A rack of wafer frames is lifted by two equal handles that fold flat into its top. Design that handle; 600 a year. Sizes in mm, from its pivot axis.
- Pivots: one 4 mm spring pin per leg, up to 4.4 across before it is driven in.
- Lanes for the legs: 39 to 48.5 either side of the middle, with a floor 5 below the axis.
- Folded, the grip lies between blocks that stand 36 and 66 out from the axis, on a floor 4.5 below it. Nothing may rise more than 6 above the axis.
- Raised, the two handles lean 27° past upright and meet as one grip. Their axes are 60 apart.
- Each lifts 175 N by a gloved hand.
- It is washed in water and blown dry; the grip must drain.

With 27° of lean and pivots 60 mm apart, a reach of 56 mm brings the two grips within about 1 mm of each other, so that sets the length. I profile a U from 6063-T6 flat bar, cross-drill it, tumble it for the hand and anodise it.

It is 9 mm thick: it rests on the floor 4.5 mm below the axis and rises only 4.5 mm above. The legs are 9 mm wide, with 0.25 mm of play each side. A square heel would reach 6.4 mm from the axis and hit the lane's floor at 5 mm. Rounded to 4 mm, it sweeps 4.7 mm. The 4.4 mm holes let the pin through at its free size.

The grip is 10 mm wide, with three through slots that drain. The pull along the legs is 175 / cos 27° = 196 N. Bending of the whole grip and of the 3 mm strip beside a slot adds up to under 80 MPa, about half of yield. Two shallow dimples mark the legs.

CAD program (FreeCAD, mm):

```python
"""Handle. Lying flat, with its pivots on the y axis."""

import FreeCAD as App
import Part
from FreeCAD import Vector

BRIDGE_W = 105
RAIL_T = 4
BLOCK_W = 20
BLOCK_Y = 29
LANE_IN, LANE_OUT = BLOCK_Y + BLOCK_W / 2, BRIDGE_W / 2 - RAIL_T
HANDLE_REACH, HANDLE_T, GRIP_W, HANDLE_CORNER, HANDLE_INNER_CORNER, HEEL_R = 56, 9, 10, 5, 3.5, 4
LEG_PLAY, HANDLE_HOLE = 0.25, 4.4  # the hole passes the pin at its free size
LEG_IN, LEG_OUT = LANE_IN + LEG_PLAY, LANE_OUT - LEG_PLAY
LEG_Y = (LEG_IN + LEG_OUT) / 2
GRIP_SLOT_L, GRIP_SLOT_W, GRIP_SLOT_PITCH = 25, 4, 28  # they go through and drain
DIMPLE_X, DIMPLE_D, DIMPLE_DEPTH = 26, 4, 0.5


def upright_edges(shape, x):
    """The edges along z at this x, of a box centred on z = 0."""
    return [e for e in shape.Edges
            if abs(e.CenterOfMass.x - x) < 1e-6 and abs(e.CenterOfMass.z) < 1e-6]


def grip_slot(x, y):
    """A slot along y, centred on (x, y), through the thickness."""
    r, h, z = GRIP_SLOT_W / 2, (GRIP_SLOT_L - GRIP_SLOT_W) / 2, -HANDLE_T
    a, b = Vector(x + r, y - h, z), Vector(x + r, y + h, z)
    c, d = Vector(x - r, y + h, z), Vector(x - r, y - h, z)
    wire = Part.Wire([
        Part.LineSegment(a, b).toShape(),
        Part.Arc(b, Vector(x, y + h + r, z), c).toShape(),
        Part.LineSegment(c, d).toShape(),
        Part.Arc(d, Vector(x, y - h - r, z), a).toShape(),
    ])
    return Part.Face(wire).extrude(Vector(0, 0, 2 * HANDLE_T))


handle = Part.makeBox(HANDLE_REACH + HANDLE_T / 2, 2 * LEG_OUT, HANDLE_T,
                      Vector(-HANDLE_T / 2, -LEG_OUT, -HANDLE_T / 2))
handle = handle.makeFillet(HANDLE_CORNER, upright_edges(handle, HANDLE_REACH))
heels = [e for e in handle.Edges
         if abs(e.CenterOfMass.x + HANDLE_T / 2) < 1e-6 and abs(e.CenterOfMass.y) < 1e-6]
handle = handle.makeFillet(HEEL_R, heels)

# the opening between the legs
opening = Part.makeBox(HANDLE_REACH - GRIP_W + HANDLE_T, 2 * LEG_IN, 2 * HANDLE_T,
                       Vector(-HANDLE_T, -LEG_IN, -HANDLE_T))
opening = opening.makeFillet(HANDLE_INNER_CORNER, upright_edges(opening, HANDLE_REACH - GRIP_W))

cuts = [opening]
for y in (-GRIP_SLOT_PITCH, 0, GRIP_SLOT_PITCH):
    cuts.append(grip_slot(HANDLE_REACH - GRIP_W / 2, y))
cuts.append(Part.makeCylinder(HANDLE_HOLE / 2, 2 * BRIDGE_W, Vector(0, -BRIDGE_W, 0), Vector(0, 1, 0)))
for y in (-LEG_Y, LEG_Y):
    cuts.append(Part.makeCylinder(DIMPLE_D / 2, DIMPLE_DEPTH + 1,
                                  Vector(DIMPLE_X, y, HANDLE_T / 2 - DIMPLE_DEPTH)))

for tool in cuts:
    handle = handle.cut(tool)

result = handle.removeSplitter()
Part.show(result)
```
